A battery 170 mm long, 228 mm wide and 135 mm high stands on a tray in a tracked robot, and this part holds it down. A foam pad, 150 mm long and 6 mm thick, goes on top of the battery and should be squeezed to 4 mm. Measured from the battery's centre on the tray, four M5 threads lie at ±104 mm lengthwise and ±40 mm across. A charge plug on the battery's top comes within 35 mm of the lengthwise centre line. Jolts lift the battery with up to 200 N, three times its weight. The bay gets wet. The yearly need is 60, and a brigade must be able to change the battery with one hand tool.

The strap goes over the battery lengthwise, because the threads lie beyond its ends. It is one strip of 1.52 mm DC01, 50 mm wide, folded into a hat 172 mm long and 139 mm high inside. That leaves 1 mm at each end of the battery and sets the pad to 4 mm. At 25 mm from the centre line, the strip's edge clears the charge plug by 10 mm.

The screws are 80 mm apart across, wider than the strip, so each foot spreads to 100 mm. With 100 N a side and about 17 mm from upright to screw, the 50 mm strip sees 1,700 / 19.3 = 88 MPa in bending at the foot. Its top sees more: 200 N spread over the pad's 150 mm, on a span of 172 mm, give 100 x (86 - 37.5) = 4,850 N mm, of which the corners, held by the uprights, take about 2,300. The 2,550 left at the middle make 2,550 / 19.3 = 132 MPa. DC01 may yield at 140 MPa, so the strap holds, but with little to spare.

The holes are 7 mm for M5, which takes up the error of four folds. Laser cutting and a press brake make it without tools of its own, and zinc plating protects it.

The part in build123d (millimetres):

```python
"""Battery strap."""

from math import atan2, tan
from build123d import *

THIN = 1.52
CLEAR = {3: 3.4, 4: 4.5, 5: 5.5, 6: 6.6, 8: 9, 10: 11}
CHANNEL_Y = 40
BATTERY_L = 170
BATTERY_H = 135
PAD_SET = 4
STRAP_W = 50
STRAP_HOLES = [(s * (BATTERY_L / 2 + 19), y) for s in (-1, 1) for y in (-CHANNEL_Y, CHANNEL_Y)]


def disc(plane, d, places=((0, 0),)):
    with BuildSketch(plane) as s:
        with Locations(*places):
            Circle(d / 2)
    return s.sketch


def oblong(plane, a, b, r=0, at=(0, 0)):
    with BuildSketch(plane) as s:
        with Locations(at):
            RectangleRounded(a, b, r) if r else Rectangle(a, b)
    return s.sketch


def drill(plane, places, d, depth):
    extrude(disc(plane, d, places), -depth, mode=Mode.SUBTRACT)


def folded(plane, points, t, *radii):
    """The section of a strip of thickness t that lies to the left of the line, bent to an inside radius: one for all bends, or one each."""
    p = [Vector(q) for q in points]
    ways = [(b - a).normalized() for a, b in zip(p, p[1:])]
    left = [Vector(-w.Y, w.X) for w in ways]
    with BuildSketch(plane) as s:
        with BuildLine():
            for off in (0, t):
                at = p[0] + left[0] * off
                for k in range(1, len(p) - 1):
                    turn = atan2(ways[k - 1].cross(ways[k]).Z, ways[k - 1].dot(ways[k]))
                    back = (radii[(k - 1) % len(radii)] + (t if turn > 0 else 0)) * tan(abs(turn) / 2)
                    start, end = p[k] - ways[k - 1] * back + left[k - 1] * off, p[k] + ways[k] * back + left[k] * off
                    Line(at, start)
                    TangentArc(start, end, tangent=ways[k - 1])
                    at = end
                Line(at, p[-1] + left[-1] * off)
            Line(p[0], p[0] + left[0] * t)
            Line(p[-1], p[-1] + left[-1] * t)
        make_face()
    return s.sketch


STRAP_FOOT, STRAP_H, FOOT_L, FOOT_W = BATTERY_L / 2 + 28, BATTERY_H + PAD_SET, 18, 2 * CHANNEL_Y + 20

half = BATTERY_L / 2 + 1
with BuildPart() as p:
    extrude(folded(Plane.XZ, [(-STRAP_FOOT, 0), (-half, 0), (-half, STRAP_H), (half, STRAP_H), (half, 0), (STRAP_FOOT, 0)], THIN, THIN), STRAP_W / 2, both=True)
    for s in (-1, 1):
        extrude(oblong(Plane.XY, FOOT_L, FOOT_W, 4, (s * (STRAP_FOOT - FOOT_L / 2), 0)), THIN)
    drill(Plane.XY.offset(THIN), STRAP_HOLES, CLEAR[5] + 1.5, THIN)

result = p.part
```
